Two parallelograms behind each leg of a walking robot keep its foot level. This link is the rear bar of the upper one, parallel to the thigh, and the same piece must serve both legs.

Measure from its upper pivot and from the leg's middle plane.
- Upper pivot: a fixed 4.6 mm stud. The free space along it runs from 4.4 to 1.2 mm inward of the middle plane.
- Lower pivot: 41 mm below. Here your link must carry two others, both with 4.7 mm bores. A lever occupies 1.2 mm to each side of the middle plane, and a second link lies from 1.4 to 4.2 mm outward. Both turn and must be kept on.
- The leg's cable loom is tied to the back of your link 26 mm down, with a tie 1.8 × 0.9 mm.

Worst load: the loaded robot's 5.4 N on a toe 62 mm ahead of the ankle, plus 95 N mm from a spring there, taken by a 20 mm arm, so 22 N in push or pull. It swings 12° each way. 10,000 a year.

At 22 N, stiffness and wear matter more than strength. Acetal runs well on the stud, and a moulding can carry its own lower pivot, which saves a pin.

The bar is 2.8 mm thick to fit the 3.2 mm space, and 4.4 mm wide. Its buckling load is π² × 2,700 × 8.05/41² = 128 N, far above 22. The upper eye is 7.6 mm across with a 4.7 mm bore.

At the lower end a 4.6 mm stud rises 5.8 mm from the bar, through both neighbours and 0.2 mm beyond. A flange-head screw in its core can be driven tight without clamping them. The second link pulls 5.6 mm to the side of the bar and bends it: 22 × 5.6/(4.4 × 2.8²/6) = 21 MPa, a third of acetal's yield.

The tie's anchor is a widened patch 26 mm down, with a slot 1.1 × 2.2 mm in the middle and a bar on each side. Turned over for the other leg, the link still has a bar toward the back.

The part in CadQuery (millimetres):

```python
"""Thigh link. Its stud carries the knee lever and the shin link."""

import cadquery as cq

FINE_DRAFT = 0.6  # posts, seats and bores
PILOT_D = 1.6  # for a 2 mm tapping screw
STUD_D = 4.6  # moulded pivots of the links
STUD_RUN = 4.7
EYE_D = 7.6
ANCHOR = (2.8, 6)  # a square bar: side and length
ANCHOR_SLOT = (1.1, 2.2)
LINK_ANCHOR_Z = -26
THIGH = 41
LINK_PLANE = (-4.2, -1.4)

KNEE_AT = (0, -THIGH)

(inner, outer), (gap, wide) = LINK_PLANE, ANCHOR_SLOT
reach = gap / 2 + ANCHOR[0]
thickness = outer - inner
tip = 0.2 - inner
floor = inner + 1.4

plane = cq.Workplane("XY", origin=(0, 0, inner))
eyes = plane.pushPoints([(0, 0), KNEE_AT]).circle(EYE_D / 2).extrude(thickness)
bar = plane.center(0, -THIGH / 2).rect(4.4, THIGH).extrude(thickness)

# a tie's anchor each way, for either leg
anchor = (
    plane.center(0, LINK_ANCHOR_Z)
    .rect(2 * reach, ANCHOR[1])
    .extrude(thickness)
    .edges("|Z")
    .fillet(0.5)
)
slot = plane.center(0, LINK_ANCHOR_Z).rect(gap, wide).extrude(thickness)

# With a chamfer at its tip.
stud = (
    cq.Workplane("XY", origin=(*KNEE_AT, outer))
    .circle(STUD_D / 2)
    .extrude(tip - outer)
    .faces(">Z")
    .edges()
    .chamfer(0.4)
)
pilot = (
    cq.Workplane("XY", origin=(*KNEE_AT, floor))
    .circle((PILOT_D - 0.05) / 2)
    .extrude(tip - floor, taper=-FINE_DRAFT)
)

link = (
    eyes.union(bar)
    .union(anchor)
    .cut(slot)
    .union(stud)
    .cut(pilot)
    .faces("<Z")
    .workplane(origin=(0, 0, inner))
    .cskHole(STUD_RUN, STUD_RUN + 2 * 0.3, 90)
)

result = link
```
